Three posts join the two body plates of an oil filter wrench, and a hardened gripping jaw swings on each. We need 150,000 a year.

Heights are from the lower plate's upper face.

- Lower plate: 3.5 mm thick, with a hexagonal hole 9 mm across flats (corner radius 0.5 mm), opened at 90° to 11 mm diameter at its underside. Nothing may stand out below.
- Upper plate: underside at 5.4 mm, top at 8.9 mm, with a 7.5 mm hole countersunk from above. It must be located sideways and be removable.
- An M5x10 countersunk screw sits flush with that top. Its head is 2.8 mm deep.
- Jaw: 5 mm thick, 12 mm bore, turning 110° to each side under load. It must not undo the screw.
- Worst load: 2.6 kN sideways from the jaw, with about 1.9 kN pulling the plates apart.
- The post stays in the lower plate for good.

Permanent fixing below and a screw above point to a soft, shouldered post: C10C, cold-headed, pierced, counterbored, tapped and blackened.

The pivot is 11.85 mm in diameter, giving the jaw 0.15 mm of play. Bearing pressure is 2,600/(11.85 × 5) = 44 MPa; the soft post's margin is small. Its shoulders are 5.4 mm apart, so a tight screw can't clamp the 5 mm jaw.

Below, a hexagonal spigot 8.9 mm across flats stops the post turning with the jaw. Its end is bored out to 6 mm for 1.5 mm, so that only this thin rim flares when staked. It fills the plate's countersink to 11 mm and ends flush.

Above, a ring 7.35 mm in diameter and 1 mm high locates the upper plate. Inside it the hole is relieved to 5.3 mm, down to 4.5 mm height, clear of the screw's head and thread run-out. The screw still engages 5.6 mm, more than one diameter.

The part in OpenSCAD (millimetres):

```openscad
// Post.

$fn = 96;

JAW_T = 5;
PLATE_T = 3.5;
END_PLAY = 0.4;
GAP = JAW_T + END_PLAY;
SCREW_D = 5;
SCREW_PITCH = 0.8;
HEAD_H = 2.8;
POST_D = 11.85;
LEAD = 0.2;
SPIGOT_AF = 9;  // a hexagon, so that the jaw can't turn the post and undo its screw
SLIP = 0.1;
STAKE = 1;
RING_D = 7.35;
RING_H = 1;
RELIEF_D = 5.3;  // clear of the screw's head and of its thread's run-out
RELIEF_SINK = 6.4;
POST_H = GAP + RING_H;
THREAD_Z = GAP + PLATE_T - HEAD_H - 2 * SCREW_PITCH;
RIM_D = 6;
RIM_DEPTH = 1.5;
CORNER = 0.5;  // on the spigot, as in the lower plate's hexagonal hole
EPS = 0.01;

module spigot_outline(play = 0) {
    circle(d = (SPIGOT_AF - play) / cos(30), $fn = 6);
}

// Half section of the pivot and its locating ring; z = 0 is the lower shoulder.
function post_profile() =
    let (pivot = POST_D / 2, ring = RING_D / 2)
    [
        [pivot, 0], [pivot, GAP - LEAD], [pivot - LEAD, GAP],
        [ring, GAP], [ring, POST_H - LEAD], [ring - LEAD, POST_H]
    ];

module spigot() {
    translate([0, 0, -PLATE_T])
        linear_extrude(PLATE_T + EPS)
            offset(r = CORNER) offset(delta = -CORNER)
                spigot_outline(SLIP);
}

module pivot() {
    rotate_extrude()
        polygon(concat([[0, 0]], post_profile(), [[0, POST_H]]));
}

flare = SPIGOT_AF / 2 + STAKE;  // the staked end

module staked_end() {
    translate([0, 0, -PLATE_T])
        cylinder(r1 = flare, r2 = flare - RIM_DEPTH, h = RIM_DEPTH);
}

// Screw hole, with the countersunk rim below and the thread relief above.
module bore() {
    rotate_extrude()
        polygon([
            [0, -PLATE_T - EPS],
            [RIM_D / 2 + STAKE + EPS, -PLATE_T - EPS],
            [RIM_D / 2, STAKE - PLATE_T],
            [RIM_D / 2, RIM_DEPTH - PLATE_T],
            [SCREW_D / 2, RIM_DEPTH - PLATE_T],
            [SCREW_D / 2, THREAD_Z],
            [RELIEF_D / 2, THREAD_Z],
            [RELIEF_D / 2, POST_H - (RELIEF_SINK - RELIEF_D) / 2],
            [RELIEF_SINK / 2 + EPS, POST_H + EPS],
            [0, POST_H + EPS]
        ]);
}

module post() {
    difference() {
        union() {
            spigot();
            pivot();
            staked_end();
        }
        bore();
    }
}

post();
```
